The body of an electric two-finger gripper. Heights are from the robot's tool face; fingers swing along x.

- Below: coupling face at z = 12, recess 62 mm wide and 2 deep, M4 threads at (±14.4, ±30.8), 4 mm pin at (35, 0).
- Motor: 46 mm diameter, face at z = 51, boss 25.98 × 1.5, M3 threads at (±19, 0). Leads pass beside it.
- Lead screw on the axis: 6 mm, in a bush 8 × 4; its 19 mm thrust bearing pushes up at z = 63.15 with 1,400 N.
- Crosshead, 12 thick: stops at z = 68.15.
- Finger links, 12 thick, on 4 mm pins at x = ±30, z = 84 and x = ±16, z = 106; 1,330 N on an outer pin.
- Bridge piece at z = 113: M3 at (0, ±10), 3 mm pins at (6.5, 10), (−6.5, −10).
- Camera, 12 mm, at y = 22.8, looking forward.
- Within 85 mm diameter; 120 a year.

Screw, motor and finger pins must stay in line, so one piece holds them all. It is turned from 6061-T6 to 78 mm with its spigot, then milled.

Below is a 58 mm room, 6 mm wider than the motor all round for the leads. Above it, the seats of boss, thrust bearing and bush follow on one axis. The thrust bearing pushes on a 5 mm roof: 1,400 / (π × 20 × 5) = 4.5 MPa.

From z = 56 up, the sides are cut away to a fork 28 mm thick. This opens the camera's view. A 12.4 mm slot gives links and crosshead 0.2 mm on each side, and its floor is the crosshead's stop. The cheeks are 7.8 thick, so an outer pin bears with 1,330 / (2 × 4 × 7.8) = 21 MPa. The pin holes are reamed through both cheeks in line.

The M4 heads sink to z = 37. Their 8 mm bores leave only 1 mm of wall on each side, the thinnest place.

The model, in CadQuery:

```python
"""Gripper case."""

import math
import cadquery as cq

SLIP, NIP = 0.02, 0.2  # play of the spigot in the coupling's recess; gap under the spigot's end, so that the case seats on the coupling's face alone
DOWEL_HOLE = {3: 2.98, 4: 3.98, 6: 5.98}  # reamed for pressed m6 pins
CLEAR = {2.5: 2.9, 3: 3.4, 4: 4.5, 5: 5.5, 6: 6.6, 8: 9, 10: 11, 12: 13}
COUNTERBORE = {3: 6.5, 4: 8, 5: 10, 6: 11, 8: 15}
PITCH = {2.5: 0.45, 3: 0.5, 4: 0.7, 5: 0.8, 6: 1, 8: 1.25, 10: 1.5, 12: 1.75}
CASE_D, COUPLING_T, CASE_TOP, FORK_TOP, FORK_W, CASE_CIRCLE = 78, 12, 56, 113, 28, 68
KNUCKLE_AT = (30, 84)
LINK_AT = (16, 106)
FINGER_OPEN = 55
LINK_T = 12
LINK_PLAY = 0.2
PIN_D = 4
LEVER = 17
CROSSHEAD_H = 16
CAMERA_Y = 22.8
CASE_ROOM = 58
CASE_PILOT = 62
CASE_PILOT_H = 2
GRIP_MOTOR_HOLES = 38
GRIP_MOTOR_BOSS = 26
THRUST_D = 19
SCREW_BUSH = 8
STROKE = 2 * LEVER * math.sin(math.radians(FINGER_OPEN / 2))


def polar(r, angle):
    return r * math.cos(math.radians(angle)), r * math.sin(math.radians(angle))


def bolt_circle(d, count, start=0):
    return [polar(d / 2, start + 360 * k / count) for k in range(count)]


def corners(x, y):
    return [(x, y), (-x, y), (-x, -y), (x, -y)]


def tap_blind(body, spots, d, depth, on):
    """Threads with the core drilled three pitches further."""
    body = body.copyWorkplane(on).pushPoints(spots).hole(d, depth)
    return body.copyWorkplane(on).pushPoints(spots).hole(round(d - PITCH[d], 1), depth + 3 * PITCH[d])


def level(z):
    return cq.Workplane("XY", origin=(0, 0, z))


CASE_SPOTS = corners(*polar(CASE_CIRCLE / 2, 65))
MOTOR_SPOTS = bolt_circle(GRIP_MOTOR_HOLES, 2)
PALM_SPOTS, PALM_PINS = [(0, 10), (0, -10)], [(6.5, 10), (-6.5, -10)]
CASE_PIN_AT = [(CASE_CIRCLE / 2 + 1, 0)]
CASE_ROOF = CASE_TOP - 5
CROSSHEAD_Z = KNUCKLE_AT[1] + STROKE / 2
CROSSHEAD_TOP = CROSSHEAD_Z + CROSSHEAD_H / 2
FLOOR_Z = CROSSHEAD_TOP - CROSSHEAD_H - STROKE
GRIP_MOTOR_SEAT, THRUST_SEAT = CASE_ROOF + 2.5, FLOOR_Z - 5


def make_gripper_case():
    """Over the motor's room lie, in line, the seats of the motor's boss, the thrust bearing and the lead screw's bush."""
    case = (
        level(COUPLING_T - CASE_PILOT_H + NIP)
        .circle((CASE_PILOT - SLIP) / 2)
        .extrude(CASE_PILOT_H - NIP)
        .faces("<Z")
        .chamfer(0.4)
        .copyWorkplane(level(COUPLING_T))
        .circle(CASE_D / 2)
        .extrude(FORK_TOP - COUPLING_T)
    )
    case = (
        case.copyWorkplane(level(FORK_TOP))
        .rect(2 * CASE_D, LINK_T + 2 * LINK_PLAY)
        .cutBlind(FLOOR_Z - FORK_TOP)
        .copyWorkplane(level(FORK_TOP))
        .pushPoints([(0, CASE_D / 2 + FORK_W / 2), (0, -CASE_D / 2 - FORK_W / 2)])
        .rect(CASE_D, CASE_D)
        .cutBlind(CASE_TOP - FORK_TOP)
    )
    for d, z in ((CASE_ROOM, CASE_ROOF), (GRIP_MOTOR_BOSS, GRIP_MOTOR_SEAT), (THRUST_D + 1, THRUST_SEAT), (SCREW_BUSH, FLOOR_Z)):
        case = case.cut(level(0).circle(d / 2).extrude(z))
    case = case.cut(level(0).pushPoints(CASE_PIN_AT).circle(4 / 2).extrude(COUPLING_T + 6))
    case = (
        case.copyWorkplane(level(CASE_TOP))
        .pushPoints([(0, CAMERA_Y)])
        .hole(12, CASE_TOP - CASE_ROOF)
        .copyWorkplane(level(FLOOR_Z))
        .pushPoints(MOTOR_SPOTS)
        .cboreHole(CLEAR[3], COUNTERBORE[3], FLOOR_Z - CASE_TOP, FLOOR_Z - CASE_ROOF)
        .copyWorkplane(level(CASE_TOP))
        .pushPoints(CASE_SPOTS)
        .cboreHole(CLEAR[4], COUNTERBORE[4], CASE_TOP - COUPLING_T - 25, CASE_TOP)
    )
    case = tap_blind(case, PALM_SPOTS, 3, 8, level(FORK_TOP))
    return (
        case.copyWorkplane(level(FORK_TOP))
        .pushPoints(PALM_PINS)
        .hole(DOWEL_HOLE[3], 7)
        .copyWorkplane(cq.Workplane("XZ", origin=(0, -FORK_W / 2, 0)))
        .pushPoints([(s * x, z) for x, z in (KNUCKLE_AT, LINK_AT) for s in (1, -1)])
        .hole(DOWEL_HOLE[PIN_D], FORK_W)
    )


result = make_gripper_case()
```
